The pin to be designed joins a crank of a motion platform to the leg of a lifting link. The link is clamped to it, and the crank turns on it by about half a turn to and fro. Distances run outward from the leg's middle.

- Crank: two taper roller bearings, back to back, 20 mm bore. With their grease rings they fill 90.7 to 131.3 mm.
- A slotted M20 × 1 lock nut, 9 mm thick, sets their preload from the inner side. A fixed wall stands at 74 mm.
- The crank's outer face is at 133 mm, with a 37 mm bore.
- Link: two plates, 24 mm apart, from 144.5 to 195 mm. They have 8.5 mm holes at 154.5 and 183 mm.
- Load: up to 5 kN across the pin, at the middle of the bearings, and 1.6 kN along it.
- 360 a year.

One turned piece of 42CrMo4 serves both ends: a ground journal for the bearings and a flattened body for the link.

The journal is 19.99 mm. The load always points the same way relative to the inner rings' seat, or nearly so, and the nut must be able to slide a ring to its preload, so a close sliding fit is right. A 24 mm collar gives the shoulder at 131.3 mm and passes freely through the crank's bore. At that shoulder 5 kN × 20.3 mm = 102 N m would give 129 MPa in a plain 20 mm section. But no grinding wheel reaches into a sharp corner, and a radius left in it would hold the grease ring off the shoulder. So the journal ends in an undercut at the shoulder, 2 mm wide and 0.2 mm deep with a 0.4 mm radius, which also cuts 0.1 mm into the shoulder's face (DIN 509 F 0.4 × 0.2), as the radius would otherwise still stand out under the grease ring; the 19.6 mm left there bears 138 MPa, before the notch is counted.

The M20 × 1 thread is 11.5 mm long and ends in a relief, so the nut can run up to the bearing. The tip stops 6 mm before the wall.

The body is 27 mm round with two flats 24 mm apart. The link's plates close on them, and two bolts hold plates and pin together. The flats, not the bolts, stop the pin from turning. Bolt holes are cross-drilled at 154.5 and 183 mm and chamfered.

CAD program (build123d, mm):

```python
"""Crank pin. Origin at the shoulder; the journal and the nut's thread lie below it, the flats for the link plates above."""

from build123d import *

HANDS = (-1, 1)
LEAD_IN = 0.5
CRANK_Y = 89
CRANK_T = 8
HUB_W = 28
HUB_Y = CRANK_Y + CRANK_T + HUB_W / 2
BEARING_BORE = 20
BEARING_W = 12
BEARING_SEAT, SHIELD_T = 6, 0.3  # how deep each bearing's outer ring sits in the crank's 28 mm core, and a grease ring's thickness
HOUSING_WEB = HUB_W - 2 * BEARING_SEAT
JOURNAL = HOUSING_WEB + 2 * (BEARING_W + SHIELD_T)
PIN_SHOULDER_Y = HUB_Y + JOURNAL / 2
PIN_D, PIN_COLLAR, PIN_BODY_Y, PIN_END_Y, PIN_CHAMFER = 27, 24, 140, 198, 1
PIN_THREAD = 11.5
PIN_RELIEF = (18.4, 2)
UNDERCUT = [(0, -2), (-0.2, -1.25), (-0.2, 0.1, 0.4), (0.25, 0.1), (0.9, 0)]  # DIN 509 F 0.4 x 0.2, from the journal's surface and the shoulder: the grinding wheel runs out in it, and the grease ring lies flat
PIN_TAIL = 10.4
LINK_GAP = 24
PIN_BOLTS = (154.5, 183)
LINK_HOLE = 8.5


def outline(corners, radius=0):
    """A sketch through corners (x, y) or (x, y, radius)."""
    with BuildSketch() as sketch:
        Polygon(*[c[:2] for c in corners], align=None)
        for x, y, *own in corners:
            if r := own[0] if own else radius:
                fillet(sketch.vertices().sort_by_distance((x, y, 0))[0], r)
    return sketch.sketch


def spin(profile, mode=Mode.ADD, at=Plane.XY):
    """Revolves a profile of (radius, z) about the z axis of a plane, into the part being built."""
    revolve(at.location * (Plane.XZ * outline(profile)), Axis(at.origin, at.z_dir), mode=mode)


def tube(bore, outside, z0, z1, mode=Mode.ADD, at=Plane.XY):
    spin([(bore / 2, z0), (outside / 2, z0), (outside / 2, z1), (bore / 2, z1)], mode, at)


def block(x0, x1, y0, y1, z0, z1, mode=Mode.ADD):
    with Locations(((x0 + x1) / 2, (y0 + y1) / 2, (z0 + z1) / 2)):
        Box(abs(x1 - x0), abs(y1 - y0), abs(z1 - z0), mode=mode)


def chamfer_mouth(d, at):
    """Chamfers the mouth of a hole; the plane's z points into it."""
    spin([(0, 0), (d / 2 + LEAD_IN, 0), (d / 2, LEAD_IN), (0, LEAD_IN)], Mode.SUBTRACT, at)


PIN_BODY, PIN_END = PIN_BODY_Y - PIN_SHOULDER_Y, PIN_END_Y - PIN_SHOULDER_Y
PIN_JOURNAL_D = BEARING_BORE - 0.01  # g6: the load stands still on the cones, and the nut slides them to their preload
PIN_LENGTH = JOURNAL + PIN_TAIL

j, t, g, r, c = PIN_JOURNAL_D / 2, BEARING_BORE / 2, PIN_RELIEF[0] / 2, PIN_D / 2, PIN_CHAMFER
relief = PIN_THREAD - PIN_LENGTH
with BuildPart() as part:
    spin([(0, -PIN_LENGTH), (t - c, -PIN_LENGTH), (t, c - PIN_LENGTH), (t, relief), (g, relief), (g, relief + PIN_RELIEF[1]), (j, relief + PIN_RELIEF[1]), *[(j + x, *rest) for x, *rest in UNDERCUT],
          (PIN_COLLAR / 2, 0), (PIN_COLLAR / 2, PIN_BODY), (r - c, PIN_BODY), (r, PIN_BODY + c), (r, PIN_END - c), (r - c, PIN_END), (0, PIN_END)])
    for s in HANDS:
        block(s * LINK_GAP / 2, s * PIN_D, -PIN_D, PIN_D, PIN_BODY, PIN_END, Mode.SUBTRACT)
    for y in PIN_BOLTS:
        tube(0, LINK_HOLE, -PIN_D, PIN_D, Mode.SUBTRACT, Plane((0, 0, y - PIN_SHOULDER_Y), z_dir=(1, 0, 0)))
        for s in HANDS:
            chamfer_mouth(LINK_HOLE, Plane((s * LINK_GAP / 2, 0, y - PIN_SHOULDER_Y), z_dir=(-s, 0, 0)))

result = part.part
```
